Under a pool cleaner's lid, a jet of 14.5 m³/h must pass from the pump's mouth to a grille in the lid. The same part hinges the lid. x from the middle, y forward, z up.

- Pump mouth: lower lip from y 19.8, sides from y 22.4, about 81 mm wide, z 200.5 to 238.5; the shell's notch there is 89 mm wide.
- Grille: y -143 to -28, about 80 mm wide. Its legs come down at x ±39 to ±56, y -100.
- Lid bosses: (±51, -12) down to z 223.5; (±51, -100) to z 225.5, over 2 mm grille ears.
- Basket cover: plate top z 198, its bosses z 221 under the same screws.
- Hinge: 4 mm pin at y -155.3, z 212, carried by 3.3 mm walls at x 0 and ±9, between keepers at x ±15.5; floor z 197.
- A lip behind, top z 227.1, must stop the lid at 100 degrees. Behind the necks its top runs from y -162.7 to -159.7, and the wall under it stands at y -159.5 at the pin's height.
- Sun and pool water; 100,000 a year.

The channel has an 88 mm outside width and 2.5 mm walls, to meet the pump's mouth with a small gap. Its floor runs level at z 198, then climbs to z 221 between y -48 and -124 with a 60 mm radius, which turns the jet up into the grille. The side walls rise to 0.6 mm under the lid's skin, where their draft leaves them 1.7 mm thick.

A flange at z 221 to 223.5 has four ears, clamped between lid and basket cover by the screws that are there anyway. Two openings let the grille's legs through.

Four necks, 3.5 mm thick at the top and 3.1 mm at the pin, fit between the hinge's walls and turn on the pin. The lip's far corner lies √(7.4² + 15.1²) = 16.8 mm from the pin, so each neck is hollowed to 17.4 mm and swings round it. At 100 degrees the necks stand against the lip. The duct's rear corner is bevelled to pass over it too.

ASA suits sun and pool water. One slide from the side forms all the hollows and eyes.

The model, in FreeCAD:

```python
"""Lid duct. It takes the jet from the shroud to the grille, and carries the lid on its hinge."""

import math
import FreeCAD as App
import Part
from FreeCAD import Vector

THIN = 2.5
DRAFT = 1
CLEAR = 4.3
HULL_Z = (80, 130, 190, 228, 238)
HULL = [[(0, -217), (96, -210), (182, -182), (197, -97), (192, 16), (195, 118), (174, 187), (91, 194), (0, 202)],
        [(0, -205), (90, -191), (170, -166), (181, -92), (182, 19), (183, 112), (159, 174), (86, 184), (0, 197)],
        [(0, -186), (83, -167), (151, -141), (158, -82), (165, 22), (170, 103), (141, 162), (78, 177), (0, 187)],
        [(0, -171), (75, -148), (137, -123), (139, -72), (143, 25), (149, 97), (124, 147), (69, 162), (0, 168)],
        [(0, -162), (68, -134), (126, -109), (131, -64), (127, 24), (128, 88), (106, 118), (58, 125), (0, 124)]]
RIM_Z, RIM_SLOPE = 206.5, 0.084
CROWN, CROWN_EDGE = (44, 30), [(0, 1), (0.3, 1), (0.74, 0.78), (0.99, 0.66), (1.01, -0.2)]  # height in the middle and at the rear, and its fall toward the rim
HUMP_TOP, HUMP_R = (-45, 260), (325, 800)  # its summit (y, z), and its radii along and across
HUMP_X, HUMP_Y, HUMP_BLEND = 42, (-146, -40), (27, 18, 40)  # blends: side, rear, front
HINGE, HINGE_PIN, EYE_R, NECK_R, NECK_X, NECK_T, LID_OPEN = (-155.3, 212), (4, 40), 3.9, 17.4, (4.5, 13.5), 3.5, 100  # swan necks on a sunk pin
WELL_X = 20.4
GRILLE_Y = (-143, -28)
DUCT_SCREWS = [(51, -100), (51, -12)]
DUCT_LOW = 198
DUCT_FLANGE = 221
DUCT_X = 44
DUCT_MOUTH = 18.5
DUCT_FINS = (-2, 14)
UP = Vector(0, 0, 1)


def polar(r, angle, centre=(0, 0)):
    return centre[0] + r * math.cos(math.radians(angle)), centre[1] + r * math.sin(math.radians(angle))


def both(points):
    """Points of the right side, and their twins on the left."""
    return [(s * p[0], *p[1:]) for p in points for s in (1, -1)]


def symmetric(half):
    """An outline from its right half."""
    return [*half, *[(-x, y) for x, y in half[::-1] if x]]


def between(table, x):
    """The value at x on straight lines through a table's rows."""
    k = min(max(sum(row[0] <= x for row in table), 1), len(table) - 1)
    (a, p), (b, q) = table[k - 1], table[k]
    return p + (q - p) * (x - a) / (b - a)


def bezier(values, t):
    n = len(values) - 1
    return sum(math.comb(n, k) * t**k * (1 - t) ** (n - k) * v for k, v in enumerate(values))


def solve(f, low, high):
    """Where the rising function f passes zero."""
    for _ in range(30):
        low, high = (low, (low + high) / 2) if f((low + high) / 2) > 0 else ((low + high) / 2, high)
    return low


def block(x, y, z):
    return Part.makeBox(x[1] - x[0], y[1] - y[0], z[1] - z[0], Vector(x[0], y[0], z[0]))


def plate(size, radius, centre, z, height):
    """A flat plate with rounded corners."""
    box = Part.makeBox(size[0], size[1], height, Vector(centre[0] - size[0] / 2, centre[1] - size[1] / 2, z))
    return box.makeFillet(radius, [e for e in box.Edges if e.BoundBox.ZLength > height / 2])


def drawn(size, start, end, draft=DRAFT, centre=(0, 0)):
    """A rectangle drawn from one level to another, narrowing by the draft as it goes."""
    height = abs(end - start)
    inset = height * math.tan(math.radians(draft))
    x, y = size[0] / 2, size[1] / 2
    wedge = Part.makeWedge(-x, 0, -y, -y + inset, -x + inset, x, height, y, y - inset, x - inset)
    wedge.rotate(Vector(0, 0, 0), Vector(1, 0, 0), 90 if end > start else -90)
    wedge.translate(Vector(centre[0], centre[1], start))
    return wedge


def across(points, x=260):
    """A side view (y, z), drawn across the machine."""
    corners = [Vector(-x, y, z) for y, z in points]
    return Part.Face(Part.makePolygon(corners + corners[:1])).extrude(Vector(2 * x, 0, 0))


def hinge_rod(radius, x=260):
    """A rod across the machine, on the hinge's axis."""
    return Part.makeCylinder(radius, 2 * x, Vector(x, *HINGE), Vector(-1, 0, 0))


def rim_z(y):
    return RIM_Z - RIM_SLOPE * y


def hull_point(u, v):
    """The shell's skin: u runs once round in 16, from the rear; v from the chin up to the handle."""
    k, t = math.floor(u), u % 1
    weights = ((1 - t) ** 3, 3 * t**3 - 6 * t * t + 4, -3 * t**3 + 3 * t * t + 3 * t + 1, t**3)
    rings = [symmetric(row) for row in HULL]
    x, y = ([sum(w * ring[(k + j - 1) % 16][i] for j, w in enumerate(weights)) / 6 for ring in rings] for i in (0, 1))
    return Vector(bezier(x, v), bezier(y, v), bezier(HULL_Z, v))


def hull_at(u, height):
    """The point of the skin at u whose z is height(y)."""
    def above(v):
        p = hull_point(u, v)
        return p.z - height(p.y)
    return hull_point(u, solve(above, 0, 1))


def below(surface, u, v, depth):
    """A point that lies depth under a surface."""
    along, up = surface(u + 0.005, v) - surface(u - 0.005, v), surface(u, v + 0.005) - surface(u, v - 0.005)
    return surface(u, v) - along.cross(up).normalize() * depth


rim_points = [hull_at(k / 20, rim_z) for k in range(161)]
rim_radii = [(math.atan2(abs(p.x), -p.y), math.hypot(p.x, p.y) - THIN) for p in rim_points]


def dome_point(u, v):
    """The top of lid and deck, over a square from -1 to 1: a crown that rolls down to the rim, and the hump round the outlet."""
    p, q = u * math.sqrt(1 - 0.47 * v * v), v * math.sqrt(1 - 0.47 * u * u)
    t = max(math.hypot(p, q), 1e-9)
    share, rise = (bezier([c[i] for c in CROWN_EDGE], t) for i in (0, 1))
    reach = share * between(rim_radii, math.atan2(abs(p), -q)) / t
    x, y = p * reach, q * reach
    back = min(max(-y / 150, 0), 1)
    base = rim_z(y) + (CROWN[0] + (CROWN[1] - CROWN[0]) * back * back * (3 - 2 * back)) * rise
    beside = max(abs(x) - HUMP_X, 0) / HUMP_BLEND[0]
    beyond = max(HUMP_Y[0] - y, 0) / HUMP_BLEND[1] + max(y - HUMP_Y[1], 0) / HUMP_BLEND[2]
    summit = hump_z(min(y, HUMP_Y[1]), x) - rim_z(min(y, HUMP_Y[1])) + rim_z(y)
    edge = min(max(rise / 0.42, 0), 1)
    return Vector(x, y, base + (summit - base) * edge * edge * (3 - 2 * edge) / (1 + beside**2 + beyond**2) ** 2)


def hump_z(y, x=0):
    return HUMP_TOP[1] - (y - HUMP_TOP[0]) ** 2 / (2 * HUMP_R[0]) - x * x / (2 * HUMP_R[1])


def dome(inset=0.0):
    steps = [k / 30 - 1 for k in range(61)]
    points = [[below(dome_point, u, v, inset) for u in steps] for v in steps]
    surface = Part.BSplineSurface()
    surface.approximate(Points=points, DegMin=3, DegMax=3, Continuity=2, Tolerance=0.2, ParamType="ChordLength")
    return surface.toShape().extrude(Vector(0, 0, -90))


def trough(inset, front=DUCT_MOUTH):
    """The duct under its flange: a channel whose floor rises toward the grille."""
    y, z = -48 + inset * 0.15, DUCT_LOW + inset
    side = across([(front, z), (y, z), (-124 + inset * 0.15, DUCT_FLANGE + inset), (-124, 226), (front, 226)])
    bend = [e for e in side.Edges if abs(e.CenterOfMass.y - y) < 0.001 and abs(e.CenterOfMass.z - z) < 0.001]
    side = side.makeFillet(60 - inset, bend)
    return side.common(drawn((2 * (DUCT_X - inset), 300 - 2 * inset), 227, 190, 2, (0, -30)))


def at_hinge(*points):
    return [(HINGE[0] + y, HINGE[1] + z) for y, z in points]


def behind_bevel(shift):
    """What the duct's rear corner gives up, to swing over the lip."""
    reach = (NECK_R + 1 + shift) * math.sqrt(2)
    return across(at_hinge((reach - 5, 5), (-10, reach + 10), (-10, 5)))


def neck_profile():
    """The side view of the ribs under the duct. Each ends in an eye; when the lid is open its leg stands up against the lip."""
    leg = [polar(h, 180 - LID_OPEN, polar(s, 90 - LID_OPEN)) for s, h in ((0, EYE_R), (18.5, 4.43))]
    side = across(at_hinge(leg[0], polar(EYE_R, -117), (17, -12.5), (90, -12.5), (90, 20), (9, 20), (9, 8))).fuse(hinge_rod(EYE_R))
    throat = hinge_rod(NECK_R).common(across(at_hinge(*leg, (18, 20), (0, 20)))).Solids[0]
    front_edge = max(throat.Edges, key=lambda e: e.CenterOfMass.y)
    return side.cut(throat.makeFillet(1.5, [front_edge]))


def swan_neck(profile, x):
    return profile.common(drawn((NECK_T, 200), 233, 190, 0.5, (x, -100)))


top, rear = DUCT_FLANGE + THIN, GRILLE_Y[0] - 4
CORNER_R = 18


def hood(end, draft, grow=0):
    """The duct above its flange, narrowing by the draft as it rises. It runs on past the mouth."""
    x, y = DUCT_X + 0.5 - CORNER_R, rear + CORNER_R
    r = CORNER_R + grow
    tip = r - (end - top) * math.tan(math.radians(draft))
    section = [Vector(-x - r, y, top), Vector(x + r, y, top), Vector(x + tip, y, end), Vector(-x - tip, y, end)]
    middle = Part.Face(Part.makePolygon(section + section[:1])).extrude(Vector(0, 200, 0))
    back = across([(y, top), (y - r, top), (y - tip, end), (y, end)], x)
    corners = []
    for cx, turn in ((-x, 180), (x, 270)):
        centre = Vector(cx, y, top)
        cone = Part.makeCone(r, tip, end - top, centre, UP, 90)
        cone.rotate(centre, UP, turn)
        corners.append(cone)
    return middle.multiFuse([back, *corners]).removeSplitter()


part = trough(0).common(block((-99, 99), (-200, 99), (150, top - 0.5)))
flange = plate((2 * DUCT_X + 1 + 1.4, 300 + 1.4), CORNER_R + 0.7, (0, rear + 150), DUCT_FLANGE, THIN)
part = part.multiFuse([flange, hood(262, 0.7)]).removeSplitter()
part = part.cut(behind_bevel(0))
profile = neck_profile()
part = part.multiFuse([swan_neck(profile, way * x) for x in NECK_X for way in (1, -1)]).removeSplitter()

# ears for the screws, and two cross fins, of which the channel leaves only the ends outside its walls
ears = [plate((2 * DUCT_SCREWS[0][0] + 12, 14), 5, (0, DUCT_SCREWS[0][1]), DUCT_FLANGE, THIN),
        plate((2 * DUCT_SCREWS[1][0] + 12, 46), 5, (0, 4), DUCT_FLANGE, THIN)]
part = part.multiFuse(ears).removeSplitter()
fins = [drawn((2 * DUCT_SCREWS[1][0] + 10, 2.2), top, 246, DRAFT, (0, y)) for y in DUCT_FINS]
part = part.multiFuse(fins).removeSplitter()

part = part.cut(hood(263, -0.7, -THIN).cut(behind_bevel(THIN)))
part = part.cut(trough(THIN, 40))
for x, y in both([(DUCT_X + 4, DUCT_SCREWS[0][1])]):
    part = part.cut(drawn((20, 13), top, 263, -DRAFT, (x, y)))  # the grille's legs pass here
part = part.cut(block((-99, 99), (DUCT_MOUTH, 200), (150, 300)))
part = part.common(dome(THIN + 0.6).fuse(block((-99, 99), (-170, 30), (150, DUCT_FLANGE - 2))))

part = part.cut(hinge_rod((HINGE_PIN[0] + 0.2) / 2, WELL_X))
for x, y in both(DUCT_SCREWS):
    part = part.cut(Part.makeCylinder(CLEAR / 2, 5, Vector(x, y, DUCT_FLANGE - 1)))

result = part.removeSplitter()
Part.show(result)
```
